One disc is to serve for all wheels inside a rubber track: road wheels, idlers and carrier rollers, 24 a machine and 1,200 a year. Two discs face each other 74 mm apart, with the track's guide horns between them.

From the disc's inner face: the tread must be 140 mm in diameter. A sealed double-row bearing, 20 x 47 x 18, begins at 3 mm; its outer ring turns with the disc. It is kept by a DIN 472 circlip 47 x 1.75, and a snap-in cap for a 47 mm bore closes the end, but for the inner discs of idlers and carrier rollers, 4 a machine, where the axle passes through. The nearest fixed part outward of the hub is an idler's crank at 36 mm. Outward of a carrier roller's rim it is the head of the track's tension screw, whose corners come to 23.7 mm. A suspension arm passes 2 mm inside the inner face.

The wheels lean by 12°. On a flat floor one disc may take the whole 3,300 N of a bump, with 690 N of it sideways at the tread. Mud, stones and water all day.

At 1,200 a year the blank matters. Machined from solid, a disc starts at 3.9 kg and ends near 1.4 kg, so I have it sand cast in steel from one pattern, with 2° of draft.

An 8 mm web joins a 22 mm wide rim to a 68 mm hub and has six windows, which leave spokes 13 mm wide and let mud out. If one spoke took the bump alone, it would see about 32 MPa of pressure and 150 MPa from the side force. In fact its neighbours help.

Tread and bearing seat are turned in one clamping, so they run true to each other. The seat is 46.98 mm, a tight fit, since the outer ring turns under the load. A 40 mm lip stops the bearing on one side, and a groove takes the circlip on the other; a second groove holds the cap. The hub is 32 mm long and clears the crank by 4 mm. The rim, at 22 mm, clears the corners of the tension screw's head by 1.7 mm, so it can't grow wider on that side.

The part in CadQuery (millimetres):

```python
"""Wheel disc."""

import math
import cadquery as cq

WHEEL_D = 140
RIM_W = 22
RIM_T = 9
WEB_Z, WEB_T, HUB_D, HUB_H = 9, 8, 68, 32
SPOKES, SPOKE_W, WINDOW_R = 6, 13, (40, 55)
DRAFT = 2
BEARING_OD = 47
BEARING_W = 18
BEARING_Z = 3
LIP_D = 40
BEARING_SEAT = BEARING_OD - 0.02  # N7, as the outer ring turns under the load
CLIP_GROOVE = 49.5
CLIP_SLOT = 1.85
CAP_GROOVE = 48
CAP_GROOVE_W = 1.6
CAP_GROOVE_Z = 25.5
TREAD_LEAD = 1.5


def wheel_blank():
    """The turned disc, drafted from a parting on the web's inner face."""
    lean = lambda z: abs(z - WEB_Z) * math.tan(math.radians(DRAFT))
    tread, rim, hub, top = WHEEL_D / 2, WHEEL_D / 2 - RIM_T, HUB_D / 2, WEB_Z + WEB_T
    points = [
        (0, 0), (hub - lean(0), 0), (hub, WEB_Z), (rim, WEB_Z), (rim + lean(0), 0),
        (tread - TREAD_LEAD, 0), (tread, TREAD_LEAD), (tread, RIM_W - TREAD_LEAD), (tread - TREAD_LEAD, RIM_W),
        (rim + lean(RIM_W), RIM_W), (rim + lean(top), top), (hub - lean(top), top), (hub - lean(HUB_H), HUB_H), (0, HUB_H),
    ]
    # the web's four corner circles are centred on the axis
    corners = cq.selectors.BoxSelector((-1, -1, WEB_Z - 1), (1, 1, top + 1))
    return cq.Workplane("XZ").polyline(points).close().revolve().edges(corners).fillet(3)


def window_sketch(grow=0):
    """The outline of one window between two spokes, moved out by grow."""
    inner, outer = WINDOW_R[0] - grow, WINDOW_R[1] + grow

    def corner(r, side):
        a = side * (math.pi / SPOKES - math.asin((SPOKE_W / 2 - grow) / r))
        return (r * math.cos(a), r * math.sin(a))

    return (
        cq.Sketch()
        .segment(corner(inner, -1), corner(outer, -1))
        .arc(corner(outer, -1), (outer, 0), corner(outer, 1))
        .segment(corner(outer, 1), corner(inner, 1))
        .arc(corner(inner, 1), (inner, 0), corner(inner, -1))
        .assemble()
        .vertices()
        .fillet(4 + grow)
        .reset()
    )


CLIP_Z = BEARING_Z + BEARING_W

seat, groove = BEARING_SEAT / 2, CLIP_GROOVE / 2

disc = wheel_blank()

# The drafted windows between the spokes
window = (
    cq.Workplane("XY", origin=(0, 0, WEB_Z))
    .placeSketch(
        window_sketch(),
        window_sketch(WEB_T * math.tan(math.radians(DRAFT))).moved(cq.Location((0, 0, WEB_T))),
    )
    .loft(ruled=True)
)
for k in range(SPOKES):
    disc = disc.cut(window.rotate((0, 0, 0), (0, 0, 1), k * 360 / SPOKES))

# Bearing seat with its clip groove
bore = (
    cq.Workplane("XZ")
    .polyline([
        (0, 0), (LIP_D / 2, 0), (LIP_D / 2, BEARING_Z), (seat, BEARING_Z), (seat, CLIP_Z), (groove, CLIP_Z), (groove, CLIP_Z + CLIP_SLOT),
        (seat, CLIP_Z + CLIP_SLOT), (seat, HUB_H - 1), (seat + 1, HUB_H), (0, HUB_H),
    ])
    .close()
    .revolve()
)
cap_groove = cq.Workplane("XY", origin=(0, 0, CAP_GROOVE_Z)).circle(CAP_GROOVE / 2).extrude(CAP_GROOVE_W)

result = disc.cut(bore).cut(cap_groove)
```
